A cart's plastic deck needs a rail round its near half, to take knocks before the deck does. We build 30 carts a year, for clinics that wipe everything down.

Datum: centre of the deck's top, X rearward, near side −Y, Z up.
- Deck skirt: 545 x 470 mm with R130 corners at Z −10, flaring outward 3° below that.
- Fixing: M4 screws from inside the skirt at Z −28, at X ±110 on the near side and at Y −95 on front and rear. They pass 4 mm of skirt and a rubber washer squeezed to 0.8, and reach 7.2 mm beyond.
- A second rail covers the other half and meets this one at Y 0, front and rear.
- Front socket: centre Y −22, Z −36, flange Ø14, its plug sticking out 30 mm.
- Side cover below: top edge at Z −35.1. At the front it slopes down between Y −79 and −39.5 to Z −62.

The rail has to follow the deck, dip under a socket and hold blind threads, so I bend it from solid Ø14 rod. A thin tube would give the screws little thread. 6061 in the T4 temper bends more readily than T6, which matters at the tight R30 bends of the dip.

The two corners are bent to R138.7, which keeps the rod 0.8 mm off the skirt on its washers. At the front, two 35° bends with a 28 mm ramp between them lower the rod by 26.9 mm, in line with the skirt's slope. Its top then passes about 4.5 mm below the socket's flange, and 0.5 mm is left to the cover's level edge. The low stretch reaches 21.5 mm from the middle, so the rod starts down at Y −78.9, no sooner than the cover at Y −79, which keeps at least 0.5 mm all along. With a low stretch of 26 mm the rod would start down at Y −83.4, and the gap would shrink to under 0.1 mm at the end of the cover's level edge, where the two would rub.

The four M4 holes are 10 mm deep and leave the outside unbroken. Each end stops 0.3 mm short of the middle, so the two rails don't clash.

The model, in build123d:

```python
"""Near rail."""

import math
from typing import NamedTuple
from build123d import *

SEAM_GAP = 0.3
DECK_LENGTH = 545
DECK_WIDTH = 470
DECK_CORNER = 130
DECK_DROP = 10
DECK_DRAFT = 3
RAIL_R, RAIL_DROP, RAIL_BEND_R, RAIL_BEND, RAIL_RAMP, RAIL_LOW = 7, 28, 30, 35, 28, 21.5  # with this low stretch the rod starts down no sooner than the cover below it
PAD = 0.8  # rubber washers of 1, squeezed; they take up the formed deck's waviness
FLIP = Rot(180, 0, 0)
DOWN = (Align.CENTER, Align.CENTER, Align.MAX)


class Holes(NamedTuple):
    """Like holes. Each runs down the Z of its place; kind is drill, tap or ream; sink is a countersink's diameter, bore a counterbore's diameter and depth."""
    at: list
    d: float
    depth: float
    kind: str = "drill"
    sink: float = 0
    bore: tuple = ()
    blind: bool = False


def cut(*patterns):
    """Cuts patterns of holes in the piece being built."""
    for holes in patterns:
        over = 1.04 if holes.sink else 0.5
        with Locations(*[at * Pos(0, 0, over) for at in holes.at]):
            Cylinder(holes.d / 2, holes.depth + over, align=DOWN, mode=Mode.SUBTRACT)
            if holes.sink:
                Cone(holes.d / 2, holes.sink / 2 + over, (holes.sink - holes.d) / 2 + over, align=DOWN, mode=Mode.SUBTRACT)
            if holes.bore:
                Cylinder(holes.bore[0] / 2, holes.bore[1] + over, align=DOWN, mode=Mode.SUBTRACT)


SIDES = [Rot(0, 0, 90 * k) * Pos((DECK_WIDTH if k % 2 else DECK_LENGTH) / 2, 0, 0) for k in range(4)]  # rear, far, front, near; X points out


def skirt_place(side, along, drop):
    """A place on the deck's drafted skirt, Z outward."""
    return SIDES[side] * Pos((drop - DECK_DROP) * math.tan(math.radians(DECK_DRAFT)), along, -drop) * Rot(0, 90 - DECK_DRAFT, 0)


def rail_screw_places(half, end):
    """On the side half (-1 near, 1 far), toward the end (-1 front, 1 rear)."""
    return [skirt_place(2 - half, -half * end * 110, RAIL_DROP), skirt_place(1 - end, half * end * 95, RAIL_DROP)]


RAIL_OUT = (RAIL_DROP - DECK_DROP) * math.tan(math.radians(DECK_DRAFT)) + (RAIL_R + PAD) * math.cos(math.radians(DECK_DRAFT))
RAIL_Z = (RAIL_R + PAD) * math.sin(math.radians(DECK_DRAFT)) - RAIL_DROP
DIP_RUN = 2 * RAIL_BEND_R * math.sin(math.radians(RAIL_BEND)) + RAIL_RAMP * math.cos(math.radians(RAIL_BEND))


def rail_start(half):
    """Start, heading and first bend's side of a rail, at the middle of the rear."""
    return Vector(DECK_LENGTH / 2 + RAIL_OUT, half * SEAM_GAP, RAIL_Z), Vector(0, half, 0), Vector(-1, 0, 0)


def rail_moves(half):
    straight, corner = DECK_WIDTH / 2 - DECK_CORNER, ("BEND", 90, DECK_CORNER + RAIL_OUT)
    return [("FEED", straight - SEAM_GAP), corner, ("FEED", DECK_LENGTH - 2 * DECK_CORNER), corner, ("FEED", straight - DIP_RUN - RAIL_LOW), ("TURN", -half * (90 + DECK_DRAFT)),
            ("BEND", RAIL_BEND, RAIL_BEND_R), ("FEED", RAIL_RAMP), ("TURN", 180), ("BEND", RAIL_BEND, RAIL_BEND_R), ("FEED", RAIL_LOW - SEAM_GAP)]


def rail_holes(half):
    return [Holes([p * Pos(0, 0, PAD) * FLIP for end in (-1, 1) for p in rail_screw_places(half, end)], 4, 10, "tap", blind=True)]


half = -1

at, heading, toward = rail_start(half)
with BuildPart() as part:
    for word, amount, *radius in rail_moves(half):
        section = Plane(at, x_dir=toward, z_dir=heading) * Face(Wire.make_circle(RAIL_R))
        if word == "FEED":
            extrude(section, amount)
            at += heading * amount
        elif word == "TURN":
            toward = toward.rotate(Axis((0, 0, 0), heading), amount)
        else:
            centre, spin = at + toward * radius[0], Axis((0, 0, 0), heading.cross(toward))
            add(Solid.revolve(section, amount, Axis(centre, spin.direction)))
            heading, toward = heading.rotate(spin, amount), toward.rotate(spin, amount)
            at = centre - toward * radius[0]
    cut(*rail_holes(half))

result = part.part
```
